All supplies to a gantry enter one runway tube through this plate. It carries five motor sockets, an earth bolt and an air coupling, each with an M20 x 1.5 thread and a 28 mm flange. There is also one M16 x 1.5 signal socket with a 20 mm flange. Every thread is 12 long, and the lines continue inside the tube.

The plate lies on the tube's vertical side, which is 10 mm thick. Take the tube's centre height and its end as datum. The flat runs from 105 below centre to a tray bracket 80 above it, and we have the first 130 mm from the end.

Fitters plug and unplug here by hand, in coolant mist. Build quantity is 40 a year.

Eight fittings in one row would be too long for the 185 mm of height. I stagger them in two columns 40 apart, stepping 19 mm each time. Neighbours in a column are then 38 apart, which leaves 10 mm between the 28 mm flanges for fingers and plug rings.

That fits a plate of 95 x 170, with corners of radius 10. Four M4 screws at the corners, 76 x 154 apart, hold it to the tube.

The plate is 6 mm S235, laser cut, drilled and tapped. Six millimetres gives four turns of the 1.5 pitch, so each fitting screws straight in without a nut that nobody could reach inside the tube. The rest of each thread passes into clearance holes in the tube wall. Paint protects the steel from the mist.

CAD program (build123d, mm):

```python
"""Connector plate, with its back on z = 0, y up and +x away from the tube's end.

Its middle, x = y = 0, lies 65 from the tube's end and 20 below the tube's centre.
"""

from collections import namedtuple
from build123d import *

CONNECTOR_PLATE = (95, 170, 6)
SCREW_PITCH = 100
UP = (0, 0, 1)
HANGING = (Align.CENTER, Align.CENTER, Align.MAX)
PITCH = {4: 0.7, 5: 0.8, 6: 1, 8: 1.25, 10: 1.5, 12: 1.75, 20: 2.5, 36: 2}
CORE = {4: 3.3, 5: 4.2, 6: 5, 8: 6.8, 10: 8.5, 12: 10.2, 20: 17.5, 36: 34}
CLEAR = {4: 4.5, 5: 5.5, 6: 6.6, 8: 9, 10: 11, 12: 13.5, 20: 22}
COUNTERBORE = {4: 8, 5: 10, 6: 11, 8: 15, 10: 18, 12: 20}
COUNTERSINK = {5: 11.4, 6: 13.6, 8: 18.2}
FINE_PITCH = 1.5
DRILL_POINT = 0.3
Holes = namedtuple("Holes", "kind d out points depth through sunk cone pitch", defaults=(True, None, 0, 0))


def passing(size, out, points, wall, sunk=0, coned=False):
    """Clearance holes for screws of that size: plain, counterbored so deep, or countersunk."""
    return Holes("drilled", CLEAR[size], out, points, wall, True, (COUNTERBORE[size], sunk) if sunk else None, COUNTERSINK[size] if coned else 0)


def tapped(size, out, points, depth, through=False, pitch=None):
    return Holes("tapped", size, out, points, depth, through, pitch=pitch or PITCH[size])


def pilot(holes):
    """Diameter and depth of the drill that goes first."""
    if holes.kind == "tapped":
        return CORE[holes.d] if holes.pitch == PITCH.get(holes.d) else holes.d - holes.pitch, holes.depth + 2 * holes.pitch
    return (round(holes.d - 0.2, 1), holes.depth + 1) if holes.kind == "reamed" else (holes.d, holes.depth)


def facing(point, out, across=None):
    return Location(Plane(point, x_dir=across, z_dir=out))


def drill(table):
    """Cuts a table of holes out of the part that is being built."""
    for holes in table.values():
        mouths = [facing(p, holes.out) for p in holes.points]
        with Locations(*mouths):
            Cylinder(holes.d / 2, holes.depth, align=HANGING, mode=Mode.SUBTRACT)
            if holes.sunk:
                Cylinder(holes.sunk[0] / 2, holes.sunk[1], align=HANGING, mode=Mode.SUBTRACT)
            if holes.cone:
                Cone(holes.d / 2, holes.cone / 2, (holes.cone - holes.d) / 2, align=HANGING, mode=Mode.SUBTRACT)
        if not holes.through:
            d, depth = pilot(holes)
            with Locations(*mouths):
                Cylinder(d / 2, depth, align=HANGING, mode=Mode.SUBTRACT)
            with Locations(*[m * Pos(0, 0, -depth) for m in mouths]):
                Cone(0, d / 2, DRILL_POINT * d, align=HANGING, mode=Mode.SUBTRACT)


def row(count, middle=0, pitch=SCREW_PITCH):
    return [middle + (k - (count - 1) / 2) * pitch for k in range(count)]


def on(points, z):
    return [(x, y, z) for x, y in points]


def flat(outline, t, table={}, edge=0):
    """A piece of plate that lies on z = 0, with the edges of its outline broken so far."""
    with BuildPart() as plate:
        extrude(outline, amount=t, dir=UP)
        if edge:
            chamfer(plate.edges().filter_by(Plane.XY), edge)
        drill(table)
    return plate.part


SOCKETS = [(20 * (-1) ** k, z) for k, z in enumerate(row(8, pitch=19))]
CONNECTOR_SCREWS = [(38, -77), (-38, -77), (38, 77), (-38, 77)]
CONNECTOR_HOLES = {"sockets": tapped(20, UP, on(SOCKETS[:5] + SOCKETS[6:], CONNECTOR_PLATE[2]), CONNECTOR_PLATE[2], True, FINE_PITCH),
                   "bus": tapped(16, UP, on(SOCKETS[5:6], CONNECTOR_PLATE[2]), CONNECTOR_PLATE[2], True, FINE_PITCH),
                   "beam": passing(4, UP, on(CONNECTOR_SCREWS, CONNECTOR_PLATE[2]), CONNECTOR_PLATE[2])}

with BuildSketch() as outline:
    RectangleRounded(*CONNECTOR_PLATE[:2], 10)

result = flat(outline.sketch, CONNECTOR_PLATE[2], CONNECTOR_HOLES)
```
